- Links the shoulder and elbow joints of a 12 kg robot; the two axes are parallel and 622 mm apart.
- Datum: the robot's middle plane. Both reducer outputs face outward at 104 mm.
- Shoulder output: 160 mm diameter, twelve M10 on a 124 mm circle, 6 mm dowel at 62 mm radius. Elbow output: 130 mm, ten M8 on 90 mm, dowel at 45 mm.
- A harness in a 31 mm clamp enters on the shoulder axis from outside, runs inside the arm, is held midway and leaves on the elbow axis.
- End-stop buffers wait at 133 mm radius round the shoulder, 82 to 100 mm from the datum, and at 117.5 mm round the elbow, 99 to 111 mm out. The arm must strike them.
- The turret's face lies at 100 mm. Where the shoulder's buffers stand, a channel from 119 to 157 mm radius is sunk in it to 80 mm.
- Peak torque: 1950 N m at the shoulder, 970 at the elbow.
- 300 a year, at low cost.

A link that carries cables inside and bends little wants to be a closed box. I cast it in ductile iron round one core, with 7 mm walls. At the waist, about 131 by 66 mm, the full 1950 N m gives only some 30 MPa, so stiffness decides and iron suits better than aluminium.

The core stands in three openings that the arm needs anyway. Those over the hubs, 146 and 110 mm, let the reducer screws go in from outside. A round port 302 mm from the shoulder passes the harness clamp.

The hub floors are 18 mm thick under the screw heads. The inner wall also thickens to 18 mm round the shoulder, where the bending is greatest. Lugs cast on at both ends meet the buffers.

Both pilots are milled in one set-up to keep the axes parallel. Sunk screws in each hub hold the casting down, clear of the cutter. The dowels sit in short radial slots, so only the pilots centre the joints.

CAD program (CadQuery, mm):

```python
"""Upper arm."""

from math import cos, radians, sin, tan
import cadquery as cq


def polar(radius, angle):
    return radius * cos(radians(angle)), radius * sin(radians(angle))


def circle_of(diameter, count, start=0.0):
    return [polar(diameter / 2, start + 360 * k / count) for k in range(count)]


PITCH = {4: 0.7}
TAP_DRILL = {4: 3.3}
CLEAR = {5: 5.5, 8: 9.0, 10: 11.0}
lead_in = 0.5
drill_point = 0.3
draft = 1.2
stock = 3
fixing_d, fixing_deep = 13, 6  # seats in which the fixture's screws lie under a face that is to be cut
dowel_d = 6
dowel_slot_length, dowel_slot_width, dowel_slot_deep = 8, dowel_d + 0.02, 7
notch_width = 4  # the zero notches
arm_length = 622
HERE = (0, 0)
ARM_TIP = (0, arm_length)
output_face = 104
root_carrier, tip_carrier = 160, 130
root_dowel, tip_dowel = (0, 62), (0, 45)
mark_spread = 4.4
arm_near, arm_parting, arm_shoulder, arm_far, arm_wall = 114, 126, 168, 180, 7
arm_root_radius, arm_tip_radius = 107, 80
arm_front_edge = [(88, 140), (76, 310), (71, 460)]
arm_rear_edge = [(-101, 135), (-82, 230), (-66, 315), (-59, 410), (-69, 510)]
arm_insets = [(arm_near, 10), (arm_parting, 0), (arm_shoulder, 9), (arm_far, 20)]
hub_face = output_face - 3
hub_seat = 122
lid_face = 181
root_opening, tip_opening, lid_rim = 146, 110, 12
port_d = 85
port_core = 69
port_ledge = 130
port_mouth = port_d - 2 * stock  # cored, so that the port's ring freezes with the wall
PORT = (-4, 302)
root_swell = (120, 148, 103)  # radii of its crest and its foot, crest
shoulder_lug, elbow_lug = (122, 144, 79, 99, 83), (108, 127, 238, 302, 99)  # radii, angles, top
mark_pad, mark_height = (14, 141), 135  # half its width, top
root_bolts = circle_of(124, 12, 15)
tip_bolts = circle_of(90, 10, 0)
clamp_points = [(-22, 0), (22, 0)]
HUBS = ((HERE, root_carrier, root_opening), (ARM_TIP, tip_carrier, tip_opening))


def turn(profile, at=HERE):
    """Revolves (radius, z) points about the z axis of `at`."""
    return cq.Workplane("XZ", origin=(*at, 0)).polyline(profile).close().revolve(360, (0, 0, 0), (0, 1, 0))


def rods(points, d, start, end, at=HERE):
    return cq.Workplane("XY", origin=(*at, start)).pushPoints(points).circle(d / 2).extrude(end - start)


def disc(d, start, end, at=HERE):
    return rods([(0, 0)], d, start, end, at)


def loft(wires):
    return cq.Workplane(obj=cq.Solid.makeLoft(wires, True))


def seat(d, mouth, floor, at):
    """A seat with a lead-in."""
    return turn([(0, mouth - 1), (d / 2 + lead_in + 1, mouth - 1), (d / 2, mouth + lead_in), (d / 2, floor), (0, floor)], at)


def sector(inner, outer, start, end, at, z):
    middle = (start + end) / 2
    return (
        cq.Workplane("XY", origin=(*at, z))
        .moveTo(*polar(outer, start))
        .threePointArc(polar(outer, middle), polar(outer, end))
        .lineTo(*polar(inner, end))
        .threePointArc(polar(inner, middle), polar(inner, start))
        .close()
        .val()
    )


def arm_outline(inset, z):
    root, tip = arm_root_radius - inset, arm_tip_radius - inset
    at_tip = lambda angle: (polar(tip, angle)[0], arm_length + polar(tip, angle)[1])
    along = lambda angle: polar(1, angle + 90)
    front = [(x - inset, y) for x, y in arm_front_edge]
    rear = [(x + inset, y) for x, y in reversed(arm_rear_edge)]
    return (
        cq.Workplane("XY", origin=(0, 0, z))
        .moveTo(*polar(root, 178))
        .threePointArc((0, -root), polar(root, 8))
        .spline([*front, at_tip(-3)], tangents=[along(8), along(-3)], includeCurrent=True)
        .threePointArc(at_tip(90), at_tip(188))
        .spline([*rear, polar(root, 178)], tangents=[along(188), along(178)], includeCurrent=True)
        .close()
        .val()
    )


def mark_outline(inset, z):
    back, front = arm_root_radius - 10 + inset, arm_root_radius + 0.5 - inset
    side, r = mark_pad[0] - inset, 2 - inset
    return (
        cq.Workplane("XY", origin=(0, 0, z))
        .moveTo(back, -side)
        .lineTo(front - r, -side)
        .tangentArcPoint((front, r - side), relative=False)
        .lineTo(front, side - r)
        .tangentArcPoint((front - r, side), relative=False)
        .lineTo(back, side)
        .close()
        .val()
    )


def upper_arm_casting():
    crest, foot, top = root_swell
    swell = loft([arm_outline(arm_insets[0][1] + 1 + k, z) for k, z in ((0, arm_near + 1), (5, top - 1))])
    swell = swell.intersect(turn([(0, top), (crest, top), (foot + 5, arm_near + 2), (0, arm_near + 2)]))
    casting = loft([arm_outline(inset, z) for z, inset in arm_insets]).union(swell)
    for at, carrier, opening in HUBS:
        casting = casting.union(turn([(0, hub_face - stock), (carrier / 2 + 5, hub_face - stock), (carrier / 2 + 6, arm_near + 1), (0, arm_near + 1)], at))
        casting = casting.union(turn([(0, arm_shoulder - 4), (opening / 2 + lid_rim + 4, arm_shoulder - 4), (opening / 2 + lid_rim + 2, lid_face + stock), (0, lid_face + stock)], at))
    for at, (inner, outer, start, end, top) in ((HERE, shoulder_lug), (ARM_TIP, elbow_lug)):
        casting = casting.union(loft([sector(inner + k, outer - k, start + k, end - k, at, z) for k, z in ((0, arm_parting), (0.8, top))]))
    narrowing = (mark_pad[1] - arm_parting) * tan(radians(draft))
    return casting.union(loft([mark_outline(0, arm_parting), mark_outline(narrowing, mark_pad[1])]))


def upper_arm_core():
    floor, roof = arm_near + arm_wall, arm_far - arm_wall
    core = loft([arm_outline(inset + arm_wall, z) for z, inset in ((floor, 7), (arm_parting + 3, 1), (arm_shoulder - 3, 9), (roof, 17))])
    core = (
        core.cut(turn([(0, arm_near), (port_d / 2 + 6, arm_near), (port_d / 2 + 4, port_ledge + 5), (0, port_ledge + 5)], PORT))
        .union(disc(port_core, arm_near - 1, port_ledge + 6, PORT))
        .union(disc(port_mouth, arm_near - 1, port_ledge - stock, PORT))
    )
    for at, _, opening in HUBS:
        core = (
            core.cut(turn([(0, arm_near), (opening / 2 + 3, arm_near), (opening / 2 + 1, hub_seat + 2), (0, hub_seat + 2)], at))
            .cut(turn([(0, arm_far), (opening / 2 + lid_rim + 6, arm_far), (opening / 2 + lid_rim + 4, roof - 5), (0, roof - 5)], at))
            .union(disc(opening, roof - 6, lid_face + stock + 1, at))
        )
    return core


part = upper_arm_casting().cut(upper_arm_core())
for at, carrier, opening in HUBS:
    part = part.cut(disc(carrier + 20, hub_face - 9, hub_face, at))
    part = part.cut(disc(opening + 50, lid_face, lid_face + 9, at))
for at, carrier, _ in HUBS:
    part = part.cut(seat(carrier, hub_face, output_face, at))
part = part.cut(seat(port_d, arm_near, port_ledge, PORT))

# the carriers' bolts, with spot faces
for at, points, d, head in ((HERE, root_bolts, CLEAR[10], 20), (ARM_TIP, tip_bolts, CLEAR[8], 16)):
    part = part.cut(rods(points, d, output_face, hub_seat + 2, at))
    part = part.cut(rods(points, head, hub_seat, hub_seat + 2 + stock, at))

# the lids' threads
for at, _, opening in HUBS:
    points = circle_of(opening + lid_rim + 2, 4, 45)
    thread_end = lid_face - 7.5
    part = part.cut(rods(points, 4, lid_face, thread_end, at))
    part = part.cut(rods(points, TAP_DRILL[4], thread_end, thread_end - 3 * PITCH[4], at))

part = part.cut(rods(clamp_points, CLEAR[5], arm_far, arm_far - arm_wall, PORT))
part = part.cut(rods(circle_of((port_d + port_core) / 2, 4, 45), 3, port_ledge, port_ledge + 5, PORT))

# the threads for the zero mark
mark_y = round(arm_root_radius * sin(radians(mark_spread)))
part = part.cut(
    cq.Workplane("YZ", origin=(arm_root_radius - 11, 0, mark_height))
    .pushPoints([(mark_y, 0), (-mark_y, 0)])
    .circle(4 / 2)
    .extrude(12)
)

# blind seats, with the drill's point
fixing_end = output_face + fixing_deep
for at, points in ((HERE, root_bolts[1::3]), (ARM_TIP, [tip_bolts[k] for k in (1, 4, 6, 9)])):
    for x, y in points:
        part = part.cut(
            turn(
                [(0, output_face), (fixing_d / 2, output_face), (fixing_d / 2, fixing_end), (0, fixing_end + drill_point * fixing_d)],
                (at[0] + x, at[1] + y),
            )
        )

# The pilot centres the joint, and the dowel only clocks it.
for at, point in ((HERE, root_dowel), (ARM_TIP, tip_dowel)):
    part = part.cut(rods([point], CLEAR[5], output_face, hub_seat + 2, at))  # for the fixture's screws
    part = part.cut(
        cq.Workplane("XY", origin=(*at, output_face))
        .center(*point)
        .slot2D(dowel_slot_length, dowel_slot_width, 90)
        .extrude(dowel_slot_deep)
    )

# With the joint at zero, a gauge blade drops into the notches of both links.
for at, side, deep, (inner, outer, *_, top) in ((HERE, 1, 6, shoulder_lug), (ARM_TIP, -1, 4, elbow_lug)):
    part = part.cut(
        cq.Workplane("XY", origin=(*at, top - 1))
        .center(0, side * (inner + outer) / 2)
        .slot2D(outer - inner + 8 + notch_width, notch_width, 90)
        .extrude(deep + 1)
    )

result = part
```
